A frame of 50 mm square tubes carries the suction cups of a glass lifting robot, and this plate joins the frame to the hub on which it turns. From the hub's axis, two long tubes lie at 157 mm to each side and two cross tubes at 165 mm, all flat against the plate's front.

The hub is 84 mm in diameter. Its 150 mm flange, also on the front, has six M12 screws on a 120 mm circle. From behind, a 16 mm plunger locks the frame at every 45 degrees, on a radius of 88 mm. A 16 mm stop peg stands out of the plate's back at 132 mm, square to the long tubes. The pane weighs up to 600 kg, with its centre up to 50 mm off the axis. 200 are built a year, for rough sites.

An off-centre pane turns the frame with 600 x 9.81 x 0.05 = 294 N m, so the plunger presses on its hole with 3.3 kN. In a 12 mm plate that is 17 MPa. The same 12 mm gives the M12 screws one diameter of thread, so no nuts are needed behind, where the yoke passes.

The plate is S355, laser-cut to 368 x 352 mm. Each edge lies 6 mm inside the outer face of its tube, which leaves a ledge for the weld. The hub's bore, the threads and the eight 16.5 mm index holes are finished after welding, so that they stay true to each other. The index holes lie just outside the hub's flange, so the plunger can pass through the plate. The peg's hole is 16.4 mm, to weld it in. A long tube covers half of this hole, so the peg ends flush with the plate's front and is welded from behind.

The model, in build123d:

```python
"""Centre plate."""

import math
from collections import namedtuple
from build123d import *

WELD_GAP = 0.4  # a boss in its plate
HUB_D = 84
HUB_PCD = 120
PLUNGER_PIN = 16
INDEX_HOLE = PLUNGER_PIN + 0.5
TURN_LOCK_R = 88
TURN_HOLES = 8
TURN_STOP_D, TURN_STOP_R = 16, 132  # a peg on the frame pushes a swinging dog against a pin: one full turn and no more
PLATE_T = 12
PLATE_SIZE = (368, 352)
FRAME_BOLTS = 6
Z = Vector(0, 0, 1)
Eye = namedtuple("Eye", "x y r")


def polar(r, degrees, centre=(0, 0)):
    return centre[0] + r * math.cos(math.radians(degrees)), centre[1] + r * math.sin(math.radians(degrees))


def bearing_of(a, b):
    return math.degrees(math.atan2(b[1] - a[1], b[0] - a[0]))


def ring(pcd, count, start=0):
    return [polar(pcd / 2, start + 360 * k / count) for k in range(count)]


def outline(*corners):
    """A face from its corners, anticlockwise: (x, y), (x, y, corner radius), or an Eye that the outline wraps round."""
    runs = []
    for a, b in zip(corners, corners[1:] + corners[:1]):
        ra, rb = (c.r if isinstance(c, Eye) else 0 for c in (a, b))
        normal = bearing_of(a, b) - math.degrees(math.acos((ra - rb) / math.dist(a[:2], b[:2])))
        runs.append([Vector(*polar(ra, normal, a)), Vector(*polar(rb, normal, b))])
    ways = [(b - a).normalized() for a, b in runs]
    arcs = []
    for k, corner in enumerate(corners):
        if len(corner) == 3 and corner[2]:
            if not isinstance(corner, Eye):
                cut = corner[2] * math.tan(math.radians(ways[k - 1].get_angle(ways[k])) / 2)
                runs[k - 1][1] -= ways[k - 1] * cut
                runs[k][0] += ways[k] * cut
            arcs.append(k)
    edges = [Edge.make_line(a, b) for a, b in runs] + [Edge.make_tangent_arc(runs[k - 1][1], ways[k - 1], runs[k][0]) for k in arcs]
    return Face(Wire.combine(edges)[0])


def holes(d, *points):
    with Locations(*points):
        Hole(d / 2)


def block(size, place=(0, 0, 0), r=0, mode=Mode.ADD):
    """A block that stands on a place, with upright corners of radius r."""
    face = outline(*[(i * size[0] / 2, k * size[1] / 2, r) for i, k in ((-1, -1), (1, -1), (1, 1), (-1, 1))])
    with Locations(place):
        add(Solid.extrude(face, Z * size[2]), mode=mode)


with BuildPart() as plate:
    block((*PLATE_SIZE, PLATE_T), r=15)
    holes(HUB_D, (0, 0))
    holes(12, *ring(HUB_PCD, FRAME_BOLTS, 30))
    holes(INDEX_HOLE, *ring(2 * TURN_LOCK_R, TURN_HOLES))
    holes(TURN_STOP_D + WELD_GAP, (0, TURN_STOP_R))

result = plate.part
```
